A wound stator tooth needs a piece on each end of its steel stack that carries the wire round the end and insulates it; twelve teeth a motor make 120,000 a year. From the motor's axis and the stack's end face: the stem is 3.2 mm wide between 13.4 and 20.8 mm, with a recess 2.6 x 1.8 mm and at least 0.16 mm deep at 20 mm; paper liners on its flanks, with legs turned sideways along the steel at 13.4 and 20.8 mm, stand out 2.2 mm. The 48 turns of 0.45 mm wire build up to 5.4 mm, and their two ends rise at radius 20 mm, 7.5° to each side, into a circuit board that lies 7.9 mm up. Keep clear of the 25 mm stator bore, of a retaining ring 44.2 mm in bore and of the same piece on the next tooth, 30° away. It sees winding tension, then 140 °C.

What the wire needs is a smooth saddle between two walls. Glass-filled PBT, flame-rated V0, is injection moulded; at 120,000 a year the tool pays, and the flat underside makes a simple parting.

- The saddle is as wide as the stem, so the liners run on past the steel without a step. It is 3 mm high, with 0.8 mm radii where the wire bends.
- The inner wall is 0.75 mm thick and ends 12.65 mm from the axis, 0.15 mm outside the bore. A wall of 0.85 mm would leave only 0.05 mm, which the pip's play of 0.05 mm can use up. It is 5.4 mm high, level with the coil.
- The outer wall is 0.8 mm thick and 7.2 mm wide, which leaves its corners 0.2 mm inside the retaining ring. A wall of 1 mm would leave only 0.005 mm; the pip's play alone is 0.05 mm, so the ring could jam on the corners. It rises 7.9 mm, up to the board.
- Two slots 1.1 mm wide in the outer wall's top, 1.7 mm to each side, hold the wire's ends during winding. The ends are then bent over to the board's holes, 2.6 mm to each side and inside the wall.
- A pip 0.15 mm high sits in the steel's recess with 0.05 mm of play on each side and places the cap until the coil holds it.

The model, in CadQuery:

```python
"""End cap."""

import cadquery as cq

tooth_w = 3.2
shoe_x = 13.4
yoke_x = 20.8
dimple_x, dimple_size, dimple_h, pip_play = 20, (2.6, 1.8), 0.2, 0.05  # one oblong stacking dimple, at the tooth's root, where the iron widens
cap_inner_t, cap_inner_w, cap_inner_h, cap_outer_t, cap_outer_w, cap_outer_h = 0.75, 6.2, 5.4, 0.8, 7.2, 7.9
cap_saddle_h, cap_saddle_r, cap_slot_w, cap_slot_at, cap_slot_from = 3, 0.8, 1.1, 1.7, 5.4


def cap_walls():
    """(middle, thickness, width, height) of the end cap's two walls, which stand behind the liners' legs."""
    return [(shoe_x - cap_inner_t / 2, cap_inner_t, cap_inner_w, cap_inner_h), (yoke_x + cap_outer_t / 2, cap_outer_t, cap_outer_w, cap_outer_h)]


cap = (
    cq.Workplane("YZ", origin=(shoe_x - cap_inner_t / 2, 0, 0))
    .rect(tooth_w, cap_saddle_h, centered=(True, False))
    .extrude(yoke_x - shoe_x + cap_inner_t)
    .edges("|X and >Z")
    .fillet(cap_saddle_r)
)

for x, thickness, width, height in cap_walls():
    wall = cq.Workplane("XY", origin=(x, 0, 0)).rect(thickness, width).extrude(height, taper=0.6)
    cap = cap.union(wall)

# wire slots
slots = (
    cq.Workplane("XY", origin=(yoke_x, 0, cap_slot_from))
    .pushPoints([(0, s * cap_slot_at) for s in (1, -1)])
    .rect(4 * cap_outer_t, cap_slot_w)
    .extrude(cap_outer_h)
)
cap = cap.cut(slots)

# pip that sits in the dimple
pip = (
    cq.Workplane("XY", origin=(dimple_x, 0, pip_play - dimple_h))
    .rect(*[v - 2 * pip_play for v in dimple_size])
    .extrude(dimple_h)
)
cap = cap.union(pip)

result = cap
```
